The lifting carriage of a welding positioner reaches forward with two arms that hold the tilting table, and this plate is the upright wall of the right arm. Distances here run back from the tilt axis, and heights from the floor. In front it meets the back of a bearing block, a line from 10 mm before the axis at 1,221 mm high to 129 mm behind it at 1,360 mm. It stands on a plate whose top is at 430 mm and which rises forward at 45 degrees from 781 mm back, bent to a 260 mm radius. Above it is a plate with its underside at 1,062 mm, rising at 20 degrees from 946 mm back, radius 123 mm. The arm is 550 to 702 mm right of centre. The wall must also reach a column cheek 193 mm right of centre, which spans 1,035 to 1,480 mm back; above 700 mm high it starts only at 1,125 mm. The bearing can load it with 63 kN. Build rate: 40 a year.

The load has to travel back along the arm and then turn inward to the cheek. I make both walls from one plate with a rolled 90-degree corner, so no upright weld lies where the force turns; only the edge welds to the plates above and below run round it.

The plate is 12.7 mm S355, laser-cut. Its narrowest section is the 196 mm end at the bearing block, where 63,000 / (196 × 12.7) = 25 MPa in shear. Behind that it deepens to 632 mm between the two plates.

The corner's inside radius is 160 mm, over twelve times the thickness, so it rolls cold without trouble. The upper and lower edges are cut to the bends of the plates they meet, which keeps the weld gaps small along the whole arm.

The part in FreeCAD (millimetres):

```python
"""Right web. x is height from the floor, y runs back from the tilt axis, and z runs inward from the outer face, 640 right of centre."""

import math
import FreeCAD as App
import Part
from FreeCAD import Vector

P13 = 12.7
P25 = 25.4
TILT_Z = 1350
DECK_Z, ROOF_Z = 430, 1075  # upper faces of the carriage's bottom and top plates
ARM_RISE, ROOF_RISE, DECK_BEND_R, ROOF_BEND_R = 45, 20, 260, 110
WEB_X, WEB_Y, WEB_R = 640, 1125, 160
CHEEK_X = 168
BLOCK_HALF = 98
BLOCK_DEEP = 84


def sin(a):
    return math.sin(math.radians(a))


def cos(a):
    return math.cos(math.radians(a))


def tan(a):
    return math.tan(math.radians(a))


def arm_point(s, n):
    """y and z of a point s along the trunnion bearing's split and n toward its cap."""
    return s * cos(ARM_RISE) - n * sin(ARM_RISE), TILT_Z + s * sin(ARM_RISE) + n * cos(ARM_RISE)


X = Vector(1, 0, 0)
Z = Vector(0, 0, 1)
ARM_FOOT, ARM_HEAD = arm_point(-BLOCK_HALF, -BLOCK_DEEP), arm_point(BLOCK_HALF, -BLOCK_DEEP)
DECK_KNEE = ARM_FOOT[0] + (ARM_FOOT[1] - DECK_Z) / tan(ARM_RISE)
ROOF_KNEE = ARM_HEAD[0] + (ARM_HEAD[1] - ROOF_Z + P13) / tan(ROOF_RISE)


def k_factor(t, r):
    return 0.38 if r <= t else 0.43 if r <= 3 * t else 0.5


def allowance(t, angle, r):
    return math.radians(abs(angle)) * (r + k_factor(t, r) * t)


def knee_point(height, knee, rise, r, a):
    """A point on a rounded knee, where the edge has turned a degrees from level."""
    return Vector(height + r * (1 - cos(a)), knee + r * tan(rise / 2) - r * sin(a), 0)


def make_right_web():
    start, top = WEB_Y - WEB_R, ROOF_Z - P13
    roof_r = ROOF_BEND_R + P13
    roof_end = ROOF_KNEE + roof_r * tan(ROOF_RISE / 2)  # the roof's knee runs a little way into the bend

    def roof_angle(y):
        return math.degrees(math.asin(max(roof_end - y, 0) / roof_r))

    def deck(a):
        return knee_point(DECK_Z, DECK_KNEE, ARM_RISE, DECK_BEND_R, a)

    def roof(a):
        return knee_point(top, ROOF_KNEE, ROOF_RISE, roof_r, a)

    # the arm, flat as far as the bend
    foot = Vector(ARM_FOOT[1], ARM_FOOT[0], 0)
    head = Vector(ARM_HEAD[1], ARM_HEAD[0], 0)
    corner = Vector(DECK_Z, start, 0)
    a = roof_angle(start)
    edges = [
        Part.LineSegment(foot, deck(ARM_RISE)).toShape(),
        Part.Arc(deck(ARM_RISE), deck(ARM_RISE / 2), deck(0)).toShape(),
        Part.LineSegment(deck(0), corner).toShape(),
        Part.LineSegment(corner, roof(a)).toShape(),
        Part.Arc(roof(a), roof((a + ROOF_RISE) / 2), roof(ROOF_RISE)).toShape(),
        Part.LineSegment(roof(ROOF_RISE), head).toShape(),
        Part.LineSegment(head, foot).toShape(),
    ]
    arm = Part.Face(Part.Wire(edges)).extrude(Z * P13)

    # the bend; its upper end runs aslant
    long, height = allowance(P13, 90, WEB_R), P13 + WEB_R
    sections = []
    for k in range(17):
        x = roof(roof_angle(start + long * max(k / 16, 1e-6))).x
        section = Part.makePolygon([
            Vector(DECK_Z, start, 0),
            Vector(x, start, 0),
            Vector(x, start, P13),
            Vector(DECK_Z, start, P13),
            Vector(DECK_Z, start, 0),
        ])
        sections.append(section.rotated(Vector(0, start, height), X, 90 * k / 16))
    bend = Part.makeLoft(sections, True, False)

    # the back, from the bend inward to the cheek
    back = Part.makeBox(top - DECK_Z, P13, WEB_X - P13 - WEB_R - CHEEK_X - P25, Vector(DECK_Z, WEB_Y, height))

    return arm.fuse([bend, back])


result = make_right_web()
Part.show(result)
```
